Two counterweight arms run along the sides of a manipulator's head. They pivot on the shoulder axle, and this part links their front ends to the moving upper arm.

- Datum: the upper arm's mid-plane. The part crosses it at right angles, 581 mm from the shoulder axle.
- Upper arm: two 4 mm steel webs with outer faces at ±35 mm. The part is fixed to them for good.
- Counterweight arms: 20 mm thick, inner faces at ±150 mm, each removable and held by one M16 × 45 screw along the part's axis.
- Load: about 131 kg hangs on each arm, 760 mm behind the axle.
- The part swings through a notch in the head that leaves room for 38 mm of diameter.
- 50 machines a year.

Each weight levers its arm about the shoulder and pushes the front end up with 131 × 9.81 × 760 / 581 = 1.7 kN. The middle of that arm lies 125 mm out from the web, where the bending moment is 210 N m.

Round bar of 35 mm has a section modulus of 4,210 mm³, so the stress at the web is 50 MPa. It also leaves room in the notch. A 30 mm bar would see 79 MPa beside a weld, which I would rather avoid under a load that never comes off.

I use bright S355 bar, faced to 300 mm, so the ends set the distance between the weight arms. Each end is tapped M16, 30 mm deep, for the 25 mm that the screw enters. The 1.5 mm chamfers help the bar through the webs before it is welded.

The model, in OpenSCAD:

```openscad
// Weight tie.

$fn = 96;

TIE_D = 35;
WEIGHT_INNER = 150;
THREAD_D = 16;
PITCH = 2;
THREAD_DEPTH = 30;
CHAMFER = 1.5;
eps = 0.01;

// Round bar between z0 and z1 with chamfered ends.
module bar(d, z0, z1, size) {
    rotate_extrude()
        polygon([
            [0, z0],
            [d / 2 - size, z0],
            [d / 2, z0 + size],
            [d / 2, z1 - size],
            [d / 2 - size, z1],
            [0, z1]
        ]);
}

module bore(d, z0, z1) {
    translate([0, 0, z0])
        cylinder(d = d, h = z1 - z0);
}

// Tapped hole that runs down from the origin; the drill goes three pitches further.
module blind_thread(d, pitch, depth) {
    bore(d, -depth, eps);
    bore(d - pitch, -depth - 3 * pitch, eps);
}

difference() {
    bar(TIE_D, -WEIGHT_INNER, WEIGHT_INNER, CHAMFER);
    for (flip = [0, 180])
        rotate([flip, 0, 0])
            translate([0, 0, WEIGHT_INNER])
                blind_thread(THREAD_D, PITCH, THREAD_DEPTH);
}
```
